The core of a fast-starting servo motor's rotor is a 25 mm stack of this sheet, pressed on a knurled and ground shaft seat of 19.03 mm. Eight magnets, evenly spaced, are glued round it; each spans 37°, has a back radius of 15.55 mm and needs to be held in its place while the glue sets. The rotor turns at up to 6,500 rpm with 3.78 N m at the peak, every gram far from the axis slows it, and 12,000 rotors are built a year.

Low inertia and a true magnet seat are what count here. The sheet is stamped from 0.5 mm M400-50A, 50 to a core, or 600,000 a year.

The outside is 31 mm, which leaves 0.05 mm for glue under the magnets. Between neighbours there is a gap of 8°, about 2.2 mm. A rib 1.9 mm wide and 0.8 mm high stands in each gap and places the magnets without a jig.

The bore is 18.95 mm, 0.08 mm tight on the seat. Punched at its widest, 0.055 mm over, it is still smaller than the knurl.

Eight 4 mm holes on a 25 mm circle lie under the middles of the magnets, where the flux parts to either side and the iron carries least. They take out 19 g and 3e-6 kg m², leave 1 mm of steel inside and outside, and let a stacking jig's pins through.

The model, in FreeCAD:

```python
"""Rotor lamination."""

import math

import FreeCAD as App
import Part
from FreeCAD import Vector

CORE_SEAT_D = 19.03  # knurled, then ground over its crests with the journals
CORE_PRESS = 0.08
LAM_T = 0.5
POLES = 8
CORE_D = 31
CORE_RIB_W, CORE_RIB_H = 1.9, 0.8
LIGHT_HOLE_D, LIGHT_CIRCLE = 4, 25  # the stacking jig's pins pass through them

Z = Vector(0, 0, 1)


def rotor_outline():
    r = CORE_D / 2
    half_w = CORE_RIB_W / 2
    foot = math.sqrt(r**2 - half_w**2)
    # ribs that place the magnets
    rib = [
        Vector(foot, -half_w, 0),
        Vector(r + CORE_RIB_H, -half_w, 0),
        Vector(r + CORE_RIB_H, half_w, 0),
        Vector(foot, half_w, 0),
    ]
    pitch = App.Rotation(Z, 360 / POLES)
    edges = []
    for i in range(POLES):
        turn = App.Rotation(Z, (i + 0.5) * 360 / POLES)
        points = [turn.multVec(p) for p in rib]
        edges += Part.makePolygon(points).Edges
        middle = App.Rotation(Z, (i + 1) * 360 / POLES).multVec(Vector(r, 0, 0))
        edges.append(Part.Arc(points[-1], middle, pitch.multVec(points[0])).toShape())
    return Part.Face(Part.Wire(edges))


lamination = rotor_outline().extrude(Vector(0, 0, LAM_T))

holes = [Part.makeCylinder((CORE_SEAT_D - CORE_PRESS) / 2, LAM_T)]
for i in range(POLES):
    # under each pole, where there is least flux
    center = App.Rotation(Z, i * 360 / POLES).multVec(Vector(LIGHT_CIRCLE / 2, 0, 0))
    holes.append(Part.makeCylinder(LIGHT_HOLE_D / 2, LAM_T, center))

result = lamination.cut(holes)
Part.show(result)
```
